400,000 a year: the driven gear of a toy quadcopter's rotor, which also carries the propeller. Datum: rotor axis, z from the ground.

- Pinion: 12 teeth, module 0.3, 20 degrees, shift +0.3, centre 9.35 mm away, teeth from z = 25.7 to 28.3. Reduction about 4.2 to 1.
- Steel shaft: 1.46 mm up to z = 31, then 1.2 mm, knurled to 1.4 mm, up to its tip at z = 37.
- Bronze bush, 3 mm across, below: top at z = 25.65. Leave 0.2 mm of float. The motor frame that holds it reaches up to z = 25.4, under the teeth too.
- Roof collar: bore at least 5.2 mm, z = 33 to 37.5. Under the roof a radius of 9 mm is free up to z = 28.
- Propeller hub: foot at z = 41, bore 3.15 mm, slightly tapered, up to z = 47.2, and a cross notch 2.7 mm wide and 1.4 mm deep in its foot. A 1.4 mm thread-forming screw comes down through it to z = 43.

Loads: 0.34 N lift, 7,500 rpm, 6.6 mN m when blocked. The gear is never greased again.

Acetal runs against a plastic pinion and a bronze bush with little friction and keeps its size in damp air. Moulding makes wheel, sleeve and propeller seat in one piece.

Fifty teeth give 4.17 to 1. A shift of -0.3 balances the pinion's. The blocked torque puts 6.6 / 7.5 = 0.88 N on a tooth. With a 1.4 mm face and a form factor of 0.3, the root sees 0.88 / (1.4 x 0.3 x 0.3) = 7 MPa.

The web is 0.8 mm thick with six spokes. Three gates under it let the rim shrink evenly and leave the hub's running face clean.

The sleeve is about 4.2 mm across in the collar and clears it by 0.4 mm or more. Its 1.19 mm bore grips the knurl and ends in a floor at z = 37, which stops the shaft. Above the shoulder a 3.06 mm spigot centres the propeller and holds its screw, while two dogs, 2.6 mm wide, take the torque.

The part in FreeCAD (millimetres):

```python
"""Main gear. A spoked wheel with a long sleeve, which rises out of the dome and drives the propeller by two dogs."""

import math
import FreeCAD as App
import Part
from FreeCAD import Vector

DRAFT = 1
PILOT_D = 1.1
MODULE = 0.3
WHEEL_TEETH = 50
PRESSURE_ANGLE = 20
SHIFT = 0.3
BACKLASH = 0.025
FRAME_TOP = 25.4
BUSH_PROUD = 0.25
SHAFT_D = 1.46
SHAFT_STEP = 31
SHAFT_TOP = 37
KNURL_D = 1.2
END_FLOAT, GEAR_FLOOR = 0.2, 1.5   # gap between the gear's foot and the bush; thickness of the floor in the sleeve, on which the shaft's tip bottoms
WHEEL_Z, WHEEL_FACE, WHEEL_WEB, WHEEL_RIM_R, WHEEL_WINDOWS = 26.1, 1.4, 0.8, 6.2, 6
SLEEVE_D, SLEEVE_SPIGOT_D, SLEEVE_TOP, DOG_W, DOG_HIGH = 4.2, 3, 47.2, 2.6, 1.3
LEAD_IN = 0.3                      # chamfer at the mouth of each pressed seat
KNURL_GRIP = 0.01                  # a seat's interference on the plain size of a knurled part; the knurl's crests, 0.1 higher a side, are left out
HUB_FOOT = 41


def steps(a, b, count):
    return [a + (b - a) * k / (count - 1) for k in range(count)]


def peg(d, z0, z1, draft=DRAFT):
    """A round boss or core pin: d across at z0, narrowing toward z1 by draft."""
    base, axis, high = Vector(0, 0, z0), Vector(0, 0, z1 - z0), abs(z1 - z0)
    if draft:
        return Part.makeCone(d / 2, d / 2 - high * math.tan(math.radians(draft)), high, base, axis)
    return Part.makeCylinder(d / 2, high, base, axis)


def cone(d0, d1, z0, z1):
    """A chamfer's or a lead-in's cone: d0 across at z0, d1 at z1."""
    return Part.makeCone(d0 / 2, d1 / 2, abs(z1 - z0), Vector(0, 0, z0), Vector(0, 0, z1 - z0))


def spline(points):
    curve = Part.BSplineCurve()
    curve.interpolate(points)
    return curve.toShape()


def gear_outline(teeth, shift, first):
    """Involute teeth; the middle of the first stands at the angle first."""
    alpha, pitch = math.radians(PRESSURE_ANGLE), MODULE * teeth / 2
    base, root, tip = pitch * math.cos(alpha), pitch - MODULE * (1.25 - shift), pitch + MODULE * (1 + shift)
    involute = lambda a: math.tan(a) - a
    half = lambda r: (MODULE * (math.pi / 2 + 2 * shift * math.tan(alpha)) - BACKLASH) / (2 * pitch) + involute(alpha) - involute(math.acos(min(base / r, 1)))
    polar = lambda r, a: Vector(r * math.cos(a), r * math.sin(a), 0)
    radii, edges = steps(root, tip, 5), []
    for k in range(teeth):
        middle, following = (math.radians(first) + 2 * math.pi * i / teeth for i in (k, k + 1))
        up = [polar(r, middle - half(r)) for r in radii]
        down = [polar(r, middle + half(r)) for r in radii[::-1]]
        edges += [spline(up), Part.Arc(up[-1], polar(tip, middle), down[0]).toShape(), spline(down),
                  Part.Arc(down[-1], polar(root, (middle + following) / 2), polar(root, following - half(root))).toShape()]
    return Part.Face(Part.Wire(edges))


GEAR_FOOT = FRAME_TOP + BUSH_PROUD + END_FLOAT

web_top, shoulder = WHEEL_Z + WHEEL_WEB, HUB_FOOT - 0.1

outline = gear_outline(WHEEL_TEETH, -SHIFT, 180 / WHEEL_TEETH)
outline.translate(Vector(0, 0, WHEEL_Z))
wheel = outline.extrude(Vector(0, 0, WHEEL_FACE))

windows = peg(2 * WHEEL_RIM_R - 0.8, WHEEL_Z, WHEEL_Z + WHEEL_FACE, draft=0)
windows = windows.cut(peg(SLEEVE_D + 1.4, WHEEL_Z, WHEEL_Z + WHEEL_FACE, draft=0))
for k in range(WHEEL_WINDOWS):
    spoke = Part.makeBox(2 * WHEEL_RIM_R, 1.2, WHEEL_FACE, Vector(0, -0.6, WHEEL_Z))
    spoke.rotate(Vector(0, 0, 0), Vector(0, 0, 1), 360 * k / WHEEL_WINDOWS)
    windows = windows.cut(spoke)
wheel = wheel.cut(windows)
wheel = wheel.cut(peg(2 * WHEEL_RIM_R, WHEEL_Z + WHEEL_FACE, web_top, draft=5))

dog_top = HUB_FOOT + DOG_HIGH
dogs = peg(SLEEVE_D - 0.2, shoulder, dog_top, draft=0).common(
    Part.makeBox(SLEEVE_D, DOG_W, dog_top - shoulder, Vector(-SLEEVE_D / 2, -DOG_W / 2, shoulder)))

gear = wheel.multiFuse([peg(SLEEVE_D + 0.2, WHEEL_Z, shoulder, draft=0.5), peg(SLEEVE_D - 0.4, WHEEL_Z, GEAR_FOOT),
                        peg(SLEEVE_SPIGOT_D + 0.06, shoulder, SLEEVE_TOP, draft=0.5), dogs]).removeSplitter()

mouth = SHAFT_D + 2 * LEAD_IN
for tool in (peg(SHAFT_D + 0.04, GEAR_FOOT, SHAFT_STEP + LEAD_IN, draft=0),
             cone(mouth, 0, GEAR_FOOT, GEAR_FOOT + mouth / 2 / math.tan(math.radians(30))),
             peg(KNURL_D - KNURL_GRIP, SHAFT_STEP, SHAFT_TOP, draft=0),
             cone(SHAFT_D + 0.04, KNURL_D - KNURL_GRIP, SHAFT_STEP + LEAD_IN, SHAFT_STEP + 2 * LEAD_IN),
             peg(PILOT_D + 0.04, SLEEVE_TOP, SHAFT_TOP + GEAR_FLOOR, draft=0.55)):
    gear = gear.cut(tool)

result = gear.removeSplitter()
Part.show(result)
```
